Moving 10 m³/h of pool water upward against 6.5 kPa is the job of this rotor, at 2,800 rpm and 0.15 N m. Seen from above, the motor turns it counter-clockwise. With z up from the floor, the motor's 8 mm shaft ends at z 212; a flat leaves it 7 mm thick from z 196, and its end has an M4 thread. Round it is a fixed duct with a bore of 60 mm; fixed ribs reach up to z 197 below, and guard bars start at z 221 above. Fine sand and bits of leaf come through, and 40,000 are needed a year.

High flow at low pressure suits an axial rotor. Three helical vanes, 57.6 mm across, leave about 1.2 mm to the duct, enough for play and for the nylon's swelling in water.

Each vane climbs 10.5 mm in 100°, a lead of 37.8 mm a turn. At 46.7 turns a second that is 1.76 m/s, against 1.04 m/s of flow through the ring between hub and duct; the surplus turns the water and builds pressure.

The vanes cover 3 × 100 = 300° and do not overlap from above. A two-part mould can therefore open along the axis without slides. Glass-filled nylon makes the 2.2 mm vanes stiff and tough against grit.

The bore has a flat that takes the torque. A 3 mm floor rests on the shaft's end and sets the height, and an M4 screw holds it there. The vanes lie at z 198 to 211, clear of ribs and bars.

The part in build123d (millimetres):

```python
"""Impeller."""

import math
from build123d import *

DRAFT = 1  # degrees
FIT_DRAFT = 0.6  # on hub and bore
SLOPE, FIT_SLOPE = math.tan(math.radians(DRAFT)), math.tan(math.radians(FIT_DRAFT))
PUSH_FIT = 0.15  # of a moulded hole on a steel shaft or pilot
MOTOR_SHAFT_D = 8
MOTOR_FLAT = 7
PUMP_FLAT_Z, PUMP_SHAFT_Z = 196, 212
IMPELLER_HUB_D = 14
IMPELLER_Z = 198
VANE_COUNT, VANE_THICK = 3, 2.2
VANE_SWEEP, VANE_RISE = 100, 10.5
VANE_OUTLINE = (21, 26.8, 28.8, 28.8, 28.8, 27.7, 23)  # radii, from the leading edge


def turned(*profile):
    """A solid of revolution about Z, from (radius, z) corners."""
    with BuildPart() as solid:
        with BuildSketch(Plane.XZ):
            Polygon(*profile, align=None)
        revolve(axis=Axis.Z)
    return solid.part


def peg(d, start, end, slope=SLOPE):
    """A drafted post or core pin along Z, of diameter d at its small end."""
    return turned((0, start), (d / 2 + slope * abs(end - start), start), (d / 2, end), (0, end))


def rod(d, start, end):
    return peg(d, start, end, 0)


def block(x0, x1, y0, y1, start, end, radius=0, slope=SLOPE):
    """A drafted block along Z with these sizes at start; it narrows toward end, or widens if the slope is negative."""
    with BuildPart() as solid:
        for z, less in ((start, 0), (end, slope * abs(end - start))):
            with BuildSketch(Plane.XY.offset(z)):
                with Locations(((x0 + x1) / 2, (y0 + y1) / 2)):
                    if radius:
                        RectangleRounded(abs(x1 - x0) - 2 * less, abs(y1 - y0) - 2 * less, radius - less)
                    else:
                        Rectangle(abs(x1 - x0) - 2 * less, abs(y1 - y0) - 2 * less)
        loft(ruled=True)
    return solid.part


def vane_stations():
    """The planes along a vane, each with its origin at the height of the lower face; the vane climbs clockwise."""
    last = len(VANE_OUTLINE) - 1
    return [Plane.XZ.rotated((0, 0, -VANE_SWEEP * k / last)).shift_origin((0, 0, IMPELLER_Z + VANE_RISE * k / last))
            for k in range(last + 1)]


def vane(lower, upper):
    """A helical vane between two heights over its lower face, with a rounded outline."""
    inner = IMPELLER_HUB_D / 2 - 1.2
    with BuildPart() as solid:
        for station, outer in zip(vane_stations(), VANE_OUTLINE):
            with BuildSketch(station):
                Polygon((inner, lower), (outer, lower), (outer, upper), (inner, upper), align=None)
        loft()
    return solid.part


low, top, flat = PUMP_FLAT_Z + 0.5, PUMP_SHAFT_Z + 3, MOTOR_FLAT - MOTOR_SHAFT_D / 2 + PUSH_FIT / 2
with BuildPart() as bore:
    add(peg(MOTOR_SHAFT_D + PUSH_FIT, low, PUMP_SHAFT_Z, FIT_SLOPE))
    add(block(flat, 9, -9, 9, PUMP_SHAFT_Z, low, slope=FIT_SLOPE), mode=Mode.SUBTRACT)
with BuildPart() as impeller:
    add(peg(IMPELLER_HUB_D - 0.8, low, top, FIT_SLOPE))
    with PolarLocations(0, VANE_COUNT):  # under each vane the hub is drafted downward
        add([vane(0, VANE_THICK), vane(-2 * VANE_RISE, VANE_THICK / 2) & peg(IMPELLER_HUB_D, top, low, FIT_SLOPE)])
    add([bore.part, rod(4.3, PUMP_SHAFT_Z, top)], mode=Mode.SUBTRACT)

result = impeller.part
```
